The top of the robot's base is also its lowest serving level: 15 kg of plates, with spills. Design that top.

Origin in the middle of the base, y forward. The shell below is 375 x 540 mm. Your part rests on its edge, on a soft gasket with steel washers at the bolts: M5 at x ±178, y -200, -10 and 155, and M4 at x ±146, y -247. The M5 bolts also clamp the tray frame, whose side rails stand on top, 337 mm apart. A hollow cable post stands on it at y -255.5. It takes M3 screws from below at x ±15, and its cables need a 20 x 12 mm slot.

A hatch of 180 x 250 mm with R6 corners, centred at y 15, must lie in the surface; its ledge is a separate steel piece underneath. There is no bolt along the front edge. 300 a year.

Steel DC01, 1.9 mm thick, laser cut with one bend. Being steel, it can be spot welded to the hatch's ledge and powder coated with it.

The front edge is the weak place, since no bolt holds it down on the gasket. I turn it down by 12 mm over a length of 337 mm. The flange stiffens the edge, and it leads spills over the shell's front, 0.5 mm clear of it, and not into the joint. At the sides and rear the plate stays 0.5 mm inside the shell's faces.

The hatch opening is 181 x 251 mm with R6.5 corners, which leaves an even 0.5 mm seam. The bolt holes are 5.8, 4.8 and 3.6 mm, from the coarse clearance series, because they must meet a welded frame and a welded shell. The side rails' load passes straight through the plate to the washers, so the sheet mainly carries the 15 kg.

The part in FreeCAD (millimetres):

```python
"""Deck. Its front edge is turned down over the shell: that sheds spills, and stiffens it on its gasket."""

import math

import FreeCAD as App
import Part
from FreeCAD import Vector

THICK = 1.9
COARSE = {3: 3.6, 4: 4.8, 5: 5.8}  # clearance holes, coarse series of ISO 273, where a hole meets a bent or welded piece
WIDTH = 375
LENGTH = 540
SEAM = 0.5
DECK_INSET, HATCH, HATCH_R, HATCH_Y = 0.5, (180, 250), 6, 15
DECK_SCREW = (146, -247)
DECK_T = THICK
DRIP_H, DRIP_GAP = 12, 0.5
TUBE_W = 19.05
FRAME_REAR = -265
BOLT_Y = (-200, -10, 155)
MAST_SCREWS = 30
DUCT = (20, 12)
FRAME_X = (WIDTH - TUBE_W) / 2
SPAN = WIDTH - 2 * TUBE_W
MAST_Y = FRAME_REAR + TUBE_W / 2


def pair(x, y=0):
    """A point and its mirror image."""
    return [(x, y), (-x, y)]


def holes(d, points):
    """Cutters for round holes through the deck."""
    return [Part.makeCylinder(d / 2, DECK_T, Vector(x, y, 0)) for x, y in points]


def between(x0, x1, y0, y1, radius):
    """A plate by its edges, as thick as the deck, with rounded corners."""
    plate = Part.makeBox(x1 - x0, y1 - y0, DECK_T, Vector(x0, y0, 0))
    corners = [e for e in plate.Edges if e.BoundBox.ZLength > DECK_T / 2]
    return plate.makeFillet(radius, corners)


def slot(length, width, x, y):
    """A cutter for a slot along x, by its overall size."""
    r = width / 2
    s = length / 2 - r
    a, b = Vector(x - s, y - r, 0), Vector(x + s, y - r, 0)
    c, d = Vector(x + s, y + r, 0), Vector(x - s, y + r, 0)
    outline = Part.Wire([
        Part.LineSegment(a, b).toShape(),
        Part.Arc(b, Vector(x + s + r, y, 0), c).toShape(),
        Part.LineSegment(c, d).toShape(),
        Part.Arc(d, Vector(x - s - r, y, 0), a).toShape(),
    ])
    return Part.Face(outline).extrude(Vector(0, 0, DECK_T))


def folded(y0, y1, z1, t):
    """The section of a sheet bent down at y1, with its underside at z = 0 and an inner radius of t."""
    def at(y, z):
        return Vector(-SPAN / 2, y, z)

    def bend(r):
        k = r * math.sqrt(0.5)
        return at(y1 - t + k, -t + k)

    return Part.Face(Part.Wire([
        Part.LineSegment(at(y0, 0), at(y1 - t, 0)).toShape(),
        Part.Arc(at(y1 - t, 0), bend(t), at(y1, -t)).toShape(),
        Part.LineSegment(at(y1, -t), at(y1, z1)).toShape(),
        Part.LineSegment(at(y1, z1), at(y1 + t, z1)).toShape(),
        Part.LineSegment(at(y1 + t, z1), at(y1 + t, -t)).toShape(),
        Part.Arc(at(y1 + t, -t), bend(2 * t), at(y1 - t, t)).toShape(),
        Part.LineSegment(at(y1 - t, t), at(y0, t)).toShape(),
        Part.LineSegment(at(y0, t), at(y0, 0)).toShape(),
    ]))


BOLT_HOLES = [p for y in BOLT_Y for p in pair(FRAME_X, y)]

drip = LENGTH / 2 + DRIP_GAP
lip = folded(drip - 2 * DECK_T, drip, DECK_T - DRIP_H, DECK_T).extrude(Vector(SPAN, 0, 0))

deck = between(DECK_INSET - WIDTH / 2, WIDTH / 2 - DECK_INSET, DECK_INSET - LENGTH / 2, drip - DECK_T, 2)
hatch_x, hatch_y = HATCH[0] / 2 + SEAM, HATCH[1] / 2 + SEAM
cutters = [
    between(-hatch_x, hatch_x, HATCH_Y - hatch_y, HATCH_Y + hatch_y, HATCH_R + SEAM),
    slot(*DUCT, 0, MAST_Y),
]
cutters += holes(COARSE[5], BOLT_HOLES)
cutters += holes(COARSE[4], pair(*DECK_SCREW))
cutters += holes(COARSE[3], pair(MAST_SCREWS / 2, MAST_Y))
deck = deck.cut(cutters)

result = deck.fuse(lip).removeSplitter()
Part.show(result)
```
